- Fastens a carrying grip to its bracket, and serves as pivot or stop for a small catch.
- Datum: the inner face of the bracket's ear.
- Outward from it come the ear, 1.5 mm thick, and the grip's cheek, 2 mm, both with 3.1 mm holes. They must be clamped tight.
- Inward lies the catch's leg, 0.8 mm thick, with a 4.7 mm hole or slot. It must stay free, with 0.2 mm of play on each face.
- The rivet goes in from inside, where a flat anvil can back it; tools reach the outside freely.
- Two rivets, 8 mm apart, hold each cheek. The cheek carries 56 N upward, 22 mm out from their line.
- Hands touch the outer end, and it gets washed.
- Eight to a dish: 400,000 a year.

Clamping two sheets while a third stays free calls for a shoulder. It is 4.5 mm in diameter and 1.2 mm long: the leg's 0.8 mm plus 0.2 mm at each face. It seats on the ear, so the setting force never reaches the catch. A 6.5 mm head keeps the leg on.

The lever load gives each rivet 56 × 22 / 8 = 154 N sideways and 28 N upward. Over the solid 3 mm tail between ear and cheek that is only 22 MPa.

The tail's end is bored 2.2 mm, to 0.6 mm inside the cheek's outer face. That leaves a 0.4 mm wall with less than half the area of a solid tail, so it rolls over at a lower force than the shoulder can bear. The rolled end is 4.6 mm across, 0.5 mm high and rounded for the hand.

Cold heading in stainless 304 suits the quantity and hardens the shoulder.

The model, in FreeCAD:

```python
"""Rivet. Semi-tubular shoulder rivet, from the face that seats on the ear. With tail: not yet set, and that long."""

import FreeCAD as App
import Part
from FreeCAD import Vector

OVERRUN = 30  # length of the cut for the bore, well past the tail's end
PLATE_T = 2
BRACKET_T = 1.5  # thickness of the bracket's ear
CATCH_T = 0.8
SIDE_PLAY = 0.2
RIVET_HEAD, RIVET_HEAD_H, RIVET_R = 6.5, 1.2, 0.6
RIVET_D, RIVET_L = 4.5, CATCH_T + 2 * SIDE_PLAY  # the shoulder on which the catch turns
TAIL_D, TAIL_BORE, GRIP = 3, 2.2, BRACKET_T + PLATE_T  # semi-tubular tail, through ear and cheek
BORE_DEPTH, ROLL_D, ROLL_H = 0.6, 4.6, 0.5  # the bore reaches into the cheek, and its wall is rolled over outside
tail = None

down = Vector(0, 0, -1)

shoulder = Part.makeCylinder(RIVET_D / 2, RIVET_L)
head = Part.makeCylinder(RIVET_HEAD / 2, RIVET_HEAD_H, Vector(0, 0, RIVET_L))
top = max(head.Faces, key=lambda f: f.CenterOfMass.z)
head = head.makeFillet(RIVET_R, top.Edges)
shank = Part.makeCylinder(TAIL_D / 2, tail or GRIP, Vector(0, 0, 0), down)
part = shoulder.fuse([head, shank])
if not tail:
    part = part.fuse(Part.makeCylinder(ROLL_D / 2, ROLL_H, Vector(0, 0, -GRIP), down))

bore = Part.makeCylinder(TAIL_BORE / 2, OVERRUN, Vector(0, 0, BORE_DEPTH - GRIP), down)
part = part.cut(bore).removeSplitter()
if not tail:
    end = min(part.Faces, key=lambda f: f.CenterOfMass.z)
    part = part.makeFillet(0.8 * ROLL_H, end.Edges)

result = part
Part.show(result)
```
